Six motors lift a rescue drone, each with its propeller straight on the shaft. The base carries the stator outside and the bearings inside, and stands on the arm's mount. 480 a year.

Heights count from the mounting face.

- Mount: four M5 screws from below at (±22, ±25.5). Its spigot, 34.92 mm across and 2.5 mm high, enters the bore and carries the wave spring.
- Bearings: two 6003 (35 mm outside, 10 mm wide) at 4 to 14 and 24 to 34 mm with a spacer between, put in from below. A wave spring of about 70 N presses the stack upward.
- Stator: bore 42 mm, seat at 18 mm height, 20 mm high, bonded, which keeps it from turning; a 3 mm pin at 29 mm radius sets its angle.
- The windings begin at 14.5 mm height outside 38 mm radius, and the turning bell at 15 mm, with 55 mm inner radius.
- Load: 324 N thrust upward through the bearings, 16 N m peak torque.
- Cooling air must come in from below.
- The seats may warm by 40 K.

Both bearings and the stator must share one axis, so this is a turned part, with both seats bored in one setting. 6061 is light and leads the stator's heat down to the mount.

A tower of 42 mm diameter rises from a flange. Its bore is 34.99 mm, 0.01 mm under the bearings, which leaves a 3.5 mm wall. When it warms by 40 K, aluminium outgrows steel by 11e-6 x 35 x 40 = 0.015 mm, so the grip is lost and the wave spring takes over. The bore therefore ends in a 3 mm lip at the top. Spring and thrust both push the outer rings against it.

The stator's bond takes the torque. 16 N m at 21 mm radius are 762 N, and on 17 mm of the tower's height that is 762 / (pi x 42 x 17) = 0.34 MPa, which epoxy holds many times over. The pin stands free for 4.5 mm between flange and stator and would bend under its 550 N, so it only sets the angle.

Near the tower the flange is 13.5 mm thick, which gives the M5 threads their depth. Outward it thins to 2.5 mm at 54 mm radius, 1.5 mm below the bell. Six curved windows, 11 mm wide, let air up into the windings, and one of them can pass the phase leads.

The part in CadQuery (millimetres):

```python
"""Motor base. z = 0 is the arm's axis, 26 below the mounting face."""

import math
import cadquery as cq

LEAD_IN = 0.5
BLOCK_TOP = 26
POD_SCREWS = [(x, y) for x in (22, -22) for y in (25.5, -25.5)]
BASE_R0, BASE_R1, BASE_RIM_Z, BASE_TOP = 39, 54, 37, 39.5
BASE_WINDOW_R, BASE_WINDOW_W, BASE_WINDOW_ARC = 45, 11, 30
TOWER_R, TOWER_TOP, STATOR_PIN_R, STATOR_PIN_DEPTH, STATOR_PIN_SEAT = 21, 63, 29, 3, 2.98
STATOR_Z = 44
BEARING_D = 35
BEARING_W = 10
BEARING_ZS = (30, 50)
SEAT_R = BEARING_D / 2 - 0.005  # M7
LIP_R = 15  # inner radius of the lip that the outer rings are pushed against


def polar(r, angle):
    return r * math.cos(math.radians(angle)), r * math.sin(math.radians(angle))


SEAT_TOP = BEARING_ZS[1] + BEARING_W
BASE_OUTSIDE = [(TOWER_R - LEAD_IN, TOWER_TOP), (TOWER_R, TOWER_TOP - LEAD_IN), (TOWER_R, STATOR_Z), (TOWER_R + 3, STATOR_Z), (TOWER_R + 3, BASE_TOP),
                (BASE_R1, BASE_TOP), (BASE_R1, BASE_RIM_Z), (BASE_R0, BLOCK_TOP)]
BASE_INSIDE = [(SEAT_R + LEAD_IN, BLOCK_TOP), (SEAT_R, BLOCK_TOP + LEAD_IN), (SEAT_R, SEAT_TOP), (LIP_R, SEAT_TOP), (LIP_R, TOWER_TOP)]


def base_windows():
    """Cooling air rises through these, and the phase leads come in by one."""
    inner, outer = BASE_WINDOW_R - BASE_WINDOW_W / 2, BASE_WINDOW_R + BASE_WINDOW_W / 2
    windows = cq.Workplane("XY")
    for angle in range(0, 360, 60):
        start, end = angle - BASE_WINDOW_ARC / 2, angle + BASE_WINDOW_ARC / 2
        windows = (
            windows.moveTo(*polar(outer, start))
            .threePointArc(polar(outer, angle), polar(outer, end))
            .tangentArcPoint(polar(inner, end), relative=False)
            .threePointArc(polar(inner, angle), polar(inner, start))
            .tangentArcPoint(polar(outer, start), relative=False)
            .close()
        )
    return windows.extrude(BASE_TOP)


screw_holes = cq.Workplane("XY").pushPoints(POD_SCREWS).circle(2.5).extrude(TOWER_TOP)
stator_pin_hole = (
    cq.Workplane("XY", origin=(STATOR_PIN_R, 0, BASE_TOP))
    .circle(STATOR_PIN_SEAT / 2)
    .extrude(-(STATOR_PIN_DEPTH + 0.7))
)

base = (
    cq.Workplane("XZ")
    .polyline(BASE_OUTSIDE + BASE_INSIDE)
    .close()
    .revolve(360, (0, 0, 0), (0, 1, 0))
    .cut(base_windows())
    .cut(screw_holes)
    .cut(stator_pin_hole)
)

result = base
```
